A steering actuator hangs by its fixed eye under a 40 × 40 mm cross beam of a robotic wheelchair, and this bracket joins the two. From the top of the eye, the beam's underside is 44 mm up; a turned boss with a 13.8 mm spigot is welded into the bracket, its shoulder 6 mm up and its axis 1.25 mm behind the beam's centre line, and the boss with its pin's thread and nut needs 28 mm above the shoulder. The actuator pushes and pulls with up to 1,000 N along the beam, 54 mm below the beam's underside; one bracket a year is needed.

The force runs along the beam, so I want metal standing on edge in that direction. A U of flat bar does this: S235, 44 × 4 mm, bent so that its two legs grip the beam's front and rear faces. At the beam's underside they carry 1,000 × 0.054 = 54 N m on 2 × 4 × 44² / 6 = 2,580 mm³, or 21 MPa.

The inside width is 40 mm, the beam's own, and the legs rise 16 mm up its faces for the welds. The floor's top lies 6 mm above the eye and takes the boss in a 14 mm hole. That leaves 38 mm under the beam, so the nut goes on from the open ends of the U.

The hole is drilled after bending, because its place counts from the legs. The inner bends have a 4 mm radius, and the floor between them stays flat under the boss.

The part in CadQuery (millimetres):

```python
"""Stirrup. z = 0 is the floor's underside, 2 mm above the top of the eye; x runs to the rear from the beam's centre line."""

import math
import cadquery as cq

WHEELBASE = 750
BEAM_X, BEAM_Z, BEAM_SIZE = 640, 385, 40
TRAIL = 45
KINGPIN_X = WHEELBASE - TRAIL
CROWN_Z = 295
CROWN_T = 6
CROWN_TOP = CROWN_Z + CROWN_T
DRIVE_ARM, DRIVE_ARM_ANGLE = 66, 15
RAM_X = KINGPIN_X - DRIVE_ARM * math.cos(math.radians(DRIVE_ARM_ANGLE))
RAM_EYE = 20
RAM_Z = CROWN_TOP + RAM_EYE / 2
STIRRUP_T, STIRRUP_W = 4, 44
BOSS_HOLE = 14


def channel(width, height, t, length):
    """A U of bent sheet that stands on z = 0 and runs along y."""
    outside = (
        cq.Workplane("XY")
        .box(width, length, height, centered=(True, True, False))
        .edges("|Y and <Z")
        .fillet(2 * t)
    )
    inside = (
        cq.Workplane("XY", origin=(0, 0, t))
        .box(width - 2 * t, length, height, centered=(True, True, False))
        .edges("|Y and <Z")
        .fillet(t)
    )
    return outside.cut(inside)


EYE_TOP = RAM_Z + RAM_EYE / 2
STIRRUP_Z = EYE_TOP + CROWN_T - STIRRUP_T
STIRRUP_H = BEAM_Z - STIRRUP_Z - 4

boss_hole = (
    cq.Workplane("XY", origin=(RAM_X - BEAM_X, 0, 0))
    .circle(BOSS_HOLE / 2)
    .extrude(STIRRUP_T + 2)
)

result = channel(BEAM_SIZE + 2 * STIRRUP_T, STIRRUP_H, STIRRUP_T, STIRRUP_W).cut(boss_hole)
```
